A 22 mm copper stem must slide straight in a vacuum interrupter without twisting its bellows, even under a careless 30 N m. The part seats at z = 0 on a flat cap floor 52 mm across. A knurled steel ring, 33 mm over its crests, rises to z = 6.4 mm; its 28.7 mm bore narrows at z = -1.7 mm to a 27.2 mm lip with its underside at z = -2.6 mm. The stem has two opposite keyways, 4 mm wide and 19 mm across their floors, at full depth down to z = -34.5 mm when closed, and full-width flats above z = 5.5 mm. The bellows, 29 mm inside, must breathe. A floor moving with the stem, at z = -72.4 mm when closed, should be stopped after 15 mm. A wear groove at z = 12.5 mm should sink level with the top after 3 mm. Fitted after brazing; 30,000 a year.

Flame-retardant nylon with 30% glass insulates, slides on copper and can be moulded with all these features. Moulding needs draft, which would spoil the fit, so bore and keys are then broached parallel.

The bore is 22.15 mm and runs from the top at 9.5 mm, where the wear groove ends, to -57.4 mm, where the sleeve stops the moving floor. Over 67 mm the play allows only 0.13° of tilt. Two keys, 3.94 mm wide and 22 mm long, limit free turning to about 0.16° each way; pointed noses help them find the keyways.

A 46 mm flange seats on the cap. Inside the 37.5 mm boss, 16 ribs on a 32.5 mm circle are cut by the knurl as the part is pressed on, so no backlash remains. Two snap arms, 13 mm long, hook their barbs under the steel lip. Flutes behind the arms give them room to bend, and with the arms' slots they let the bellows breathe.

The model, in FreeCAD:

```python
"""Guide. Bore and keys are broached parallel."""

from math import asin, degrees, radians, tan

import FreeCAD as App
import Part
from FreeCAD import Vector

ENVELOPE_L = 136
CAP_H = 5
CAP_T, CAP_SINK = 1, 4  # sheet, and depth of the floor under the rim
STEM_D = 22
STEM_PROUD = 5
STEM_FLATS = 19
FLATS_L = 9
KEYWAY_W = 4
COLLAR_H = 5
GAP, GAP_TOLERANCE, OVERSHOOT = 12, 1, 2  # the switch stops the stem at GAP
TRAVEL = GAP + GAP_TOLERANCE + OVERSHOOT
BELLOWS_L = 69
KEY_RING_T = 1.5
KNURL_D = 32.6
FLANGE_D, FLANGE_H, BOSS_D, BOSS_H, GUIDE_EDGE_R, GUIDE_CHAMFER = 46, 3, 37.5, 6.5, 1, 0.5
GUIDE_H = FLANGE_H + BOSS_H
GUIDE_WALL, GUIDE_ROOF, GUIDE_FILLET, DRAFT, SLEEVE_DRAFT = 2, 2.5, 0.5, 1, 0.6
HUB_D, SLEEVE_D, GUIDE_PLAY, BROACH_STOCK = 28.3, 27, 0.15, 0.1
KEY_L, KEY_PLAY, KEY_NOSE, NOSE_ANGLE = 22, 0.06, 3, 20
GUIDE_BORE, KEY_W, KEY_SPAN = STEM_D + GUIDE_PLAY, KEYWAY_W - KEY_PLAY, STEM_FLATS + 2 * GUIDE_PLAY
WAIST = GUIDE_H + STEM_PROUD - FLATS_L - KEY_L  # the keys' lower end, where the mould's two pins meet
RIB_W, RIB_COUNT, RIB_BORE = 2, 16, KNURL_D - 0.1
FLUTE_D, FLUTE_W = 23.8, 8  # two flutes vent the bellows and let the snap arms give
LEAD_D = 23.4  # two more flutes lead up to the keys
ARM_W, ARM_L, ARM_SLOT = 4.5, 13, 1.2
BARB, BARB_LAND, BARB_L, BARB_PLAY = 0.6, 0.5, 3, 0.15
BRAZE_T = 0.1
WIRE_T = 0.4
Z_FLOOR = COLLAR_H + BRAZE_T + CAP_T
Z_FIXED_CAP = Z_FLOOR - CAP_T - CAP_SINK + CAP_H
Z_ENVELOPE = Z_FIXED_CAP + BRAZE_T
Z_MOVING_CAP = Z_ENVELOPE + ENVELOPE_L + BRAZE_T
Z_GUIDE = Z_MOVING_CAP + CAP_H - CAP_SINK
Z_ROOF = Z_GUIDE - CAP_T
Z_KEY_RING = Z_ROOF - BRAZE_T
Z_CUFF = Z_KEY_RING - KEY_RING_T - WIRE_T
Z_BELLOWS = Z_CUFF - BELLOWS_L
Z_WELL = Z_BELLOWS - WIRE_T
SLEEVE_L = Z_GUIDE - Z_WELL - TRAVEL  # its end is the handling stop
CATCH = Z_KEY_RING - KEY_RING_T - BARB_PLAY - Z_GUIDE  # the barbs catch under the key ring
ORIGIN, X, Z = Vector(0, 0, 0), Vector(1, 0, 0), Vector(0, 0, 1)


def corners(shape, *points):
    """The turned shape's circular edges through these (radius, z) points."""
    return [e for e in shape.Edges if isinstance(e.Curve, Part.Circle)
            and any(abs(e.Curve.Radius - r) < 1e-4 and abs(e.Curve.Center.z - z) < 1e-4 for r, z in points)]


def turned(*points):
    """The solid of revolution about z of a polygon of (radius, z) points."""
    outline = [Vector(r, 0, z) for r, z in points]
    return Part.Face(Part.makePolygon(outline + outline[:1])).revolve(ORIGIN, Z, 360)


def turns(shape, count, start=0):
    """Copies of the shape, evenly spaced about z."""
    return [shape.rotated(ORIGIN, Z, start + i * 360 / count) for i in range(count)]


def flute_outline(radius, half_width, z):
    a = degrees(asin(half_width / radius))
    right, left, close = [Part.makeCircle(radius, Vector(0, 0, z), Z, start, end)
                          for start, end in ((0, a), (180 - a, 180 + a), (360 - a, 360))]
    upper = Part.makeLine(right.valueAt(right.LastParameter), left.valueAt(left.FirstParameter))
    lower = Part.makeLine(left.valueAt(left.LastParameter), close.valueAt(close.FirstParameter))
    return Part.Wire([right, upper, left, lower, close])


def flutes(diameter, length):
    """The room of two opposite flutes, from their mouth on z = 0."""
    inset = length * tan(radians(SLEEVE_DRAFT))
    mouth = flute_outline(diameter / 2, FLUTE_W / 2, 0)
    end = flute_outline(diameter / 2 - inset, FLUTE_W / 2 - inset, length)
    return Part.makeLoft([mouth, end], True, True)


def guide_vents():
    return flutes(FLUTE_D, GUIDE_H - WAIST).rotated(ORIGIN, X, 180).translated(Vector(0, 0, GUIDE_H))


def guide_key():
    """One key as moulded, with its pointed nose, on +x."""
    stock = BROACH_STOCK + KEY_L * tan(radians(SLEEVE_DRAFT))
    tip, back = KEY_SPAN / 2 - stock, (SLEEVE_D - GUIDE_WALL) / 2

    def section(inset, z):
        x0, x1, y = tip + inset, back - inset, KEY_W / 2 + stock - inset
        return Part.makePolygon([Vector(x0, -y, z), Vector(x1, -y, z), Vector(x1, y, z), Vector(x0, y, z),
                                 Vector(x0, -y, z)])

    top = section(KEY_L * tan(radians(SLEEVE_DRAFT)), WAIST + KEY_L)
    point = section(KEY_NOSE * tan(radians(NOSE_ANGLE)), WAIST - KEY_NOSE)
    key = Part.makeLoft([section(0, WAIST), top], True, True)
    nose = Part.makeLoft([point, section(0, WAIST)], True, True)
    return key.fuse(nose).removeSplitter()


def barb():
    """The barb of one snap arm, on +x."""
    root, crest, foot = SLEEVE_D / 2 - GUIDE_PLAY, SLEEVE_D / 2 + BARB, CATCH - BARB_L
    ring = turned((root, foot), (crest, CATCH - BARB_LAND), (crest, CATCH), (root, CATCH))
    ring = ring.rotated(ORIGIN, Z, 180)  # keeps the seam off the barb
    return ring.common(Part.makeBox(SLEEVE_D, ARM_W, SLEEVE_L, Vector(0, -ARM_W / 2, -SLEEVE_L / 2)))


def moulded_guide():
    """Flange seat on z = 0; bore and keys still have stock and draft."""
    lean, slim, roof = tan(radians(DRAFT)), tan(radians(SLEEVE_DRAFT)), GUIDE_H - GUIDE_ROOF
    flange, boss, sleeve, bore = FLANGE_D / 2, BOSS_D / 2, SLEEVE_D / 2, GUIDE_BORE / 2 - BROACH_STOCK
    flange_edge, boss_edge = (flange - FLANGE_H * lean, FLANGE_H), (boss - BOSS_H * lean, GUIDE_H)
    top, waist, bottom = (bore, GUIDE_H), (bore - (SLEEVE_L + WAIST) * slim, WAIST), (bore, -SLEEVE_L)
    end, neck = [(sleeve + z * slim, z) for z in (-SLEEVE_L, CATCH + ARM_SLOT)]
    step, root = [(HUB_D / 2 + z * slim, z) for z in (CATCH + ARM_SLOT, roof)]
    eave = (boss - GUIDE_WALL - roof * lean, roof)

    guide = turned(top, waist, bottom, end, neck, step, root, eave, (boss - GUIDE_WALL, 0), (flange, 0), flange_edge,
                   (boss, FLANGE_H), boss_edge)
    guide = guide.makeFillet(GUIDE_EDGE_R, corners(guide, flange_edge, boss_edge))
    guide = guide.makeFillet(GUIDE_FILLET, corners(guide, end, root, eave))
    chamfer = GUIDE_CHAMFER + BROACH_STOCK
    guide = guide.makeChamfer(chamfer, corners(guide, top))

    rib = Part.makeBox(GUIDE_WALL / 2, RIB_W, roof, Vector(RIB_BORE / 2, -RIB_W / 2, 0))
    guide = guide.fuse(turns(rib, RIB_COUNT)).removeSplitter()

    # the leads and the chamfer of the bore's lower end
    below = Vector(0, 0, -SLEEVE_L)
    leads = flutes(LEAD_D, SLEEVE_L + WAIST).rotated(ORIGIN, Z, 90).translated(below)
    mouth = Part.makeCone(bore + chamfer, bore - chamfer * (1 + 2 * slim), 2 * chamfer)
    mouth = mouth.rotated(ORIGIN, Z, 90).translated(below)
    guide = guide.cut(guide_vents()).cut(leads).cut(mouth)
    guide = guide.fuse(turns(guide_key(), 2, 90)).removeSplitter()

    # slots that free the snap arms
    slot_w = ARM_W + 2 * ARM_SLOT
    slots = Part.makeBox(2 * boss, slot_w, ARM_L + ARM_SLOT, Vector(-boss, -slot_w / 2, CATCH - ARM_L))
    arms = Part.makeBox(2 * boss, ARM_W, ARM_L, Vector(-boss, -ARM_W / 2, CATCH - ARM_L))
    guide = guide.cut(slots.cut(arms))
    return guide.fuse(turns(barb(), 2)).removeSplitter()


broach = Part.makeCylinder(GUIDE_BORE / 2, 2 * SLEEVE_L, Vector(0, 0, -SLEEVE_L))
keyway = Part.makeBox(GUIDE_WALL, KEY_W, 2 * SLEEVE_L, Vector(KEY_SPAN / 2, -KEY_W / 2, -SLEEVE_L))
broach = broach.cut(turns(keyway, 2)).rotated(ORIGIN, Z, 90)

result = moulded_guide().cut(broach).removeSplitter()
Part.show(result)
```
